Inside a camera, a small servo turns the tilt axis through a floating plastic coupler. Your part links the servo's output to that coupler.

Take the output's face as z = 0. It is 16 mm across and has two M2 threads, 12 mm apart on the y axis, for pan-head screws. The coupler is 12 mm in diameter and starts at z = 3.4. Its near face has a slot along x, 2.46 mm wide and 2.5 deep. The coupler must be able to slide along the slot by 0.8 mm, because the two shafts aren't quite in line, yet there may be no play in the turning direction. The servo gives 0.33 N m steadily and 1 N m when stalled. It goes together blind, by pushing in. We need 50 a year.

What matters is a tongue that fills the slot and doesn't wear. I turn the part from 303 stainless bar and mill the tongue on the bar's end before parting off, so it is true to the boss.

The tongue is 2.5 mm thick, 0.04 mm more than the slot. The plastic grips it, which removes the play and still lets it slide. It rises from z = 3.1 to 5.6, leaving 0.3 mm to the coupler's face and to the slot's floor. Its tip has a 0.4 mm lead-in for the blind push.

The boss is 8 mm across, as wide as the M2 heads beside it allow, so the tongue is 8 mm long in the middle and 7.6 mm along its flanks, which bear on the slot over 1.8 mm of their height. At 1 N m it presses on the slot with about 58 MPa at its ends, and at 0.33 N m with 19 MPa. A flange of 16.5 x 1.5 mm takes the two screws, which then carry 83 N each at stall.

The part in CadQuery (millimetres):

```python
"""Drive dog."""

import cadquery as cq

DOG_SCREWS = (-6, 6)
DOG_D, DOG_T, DOG_BOSS, DOG_FLOOR = 16.5, 1.5, 8, 3.1
TONGUE_T = 2.5
TONGUE_L = 2.5
TONGUE_LEAD = 0.4
DOG_H = DOG_FLOOR + TONGUE_L
CLEAR = {2: 2.3, 2.5: 2.8, 3: 3.3}


def turned(profile):
    """A body of revolution about z through corners (radius, z)."""
    return cq.Workplane("XZ").polyline(profile).close().revolve(360, (0, 0, 0), (0, 1, 0))


def tongue_flanks():
    """What is milled away on each side of a tongue that rises from z = 0 and lies along x; its tip has a lead-in."""
    half = TONGUE_T / 2
    flank = (
        cq.Workplane("YZ")
        .polyline([(half, 0), (DOG_BOSS, 0), (DOG_BOSS, TONGUE_L), (half - TONGUE_LEAD, TONGUE_L), (half, TONGUE_L - TONGUE_LEAD)])
        .close()
        .extrude(DOG_BOSS, both=True)
    )
    return flank.mirror("XZ", union=True)


DRIVE_DOG = [(0, DOG_H), (DOG_BOSS / 2 - 0.3, DOG_H), (DOG_BOSS / 2, DOG_H - 0.3), (DOG_BOSS / 2, DOG_T), (DOG_D / 2, DOG_T), (DOG_D / 2, 0), (0, 0)]

result = (
    turned(DRIVE_DOG)
    .cut(tongue_flanks().translate((0, 0, DOG_FLOOR)))
    .faces("<Z")
    .workplane(origin=(0, 0, 0))
    .pushPoints([(0, y) for y in DOG_SCREWS])
    .hole(CLEAR[2])
)
```
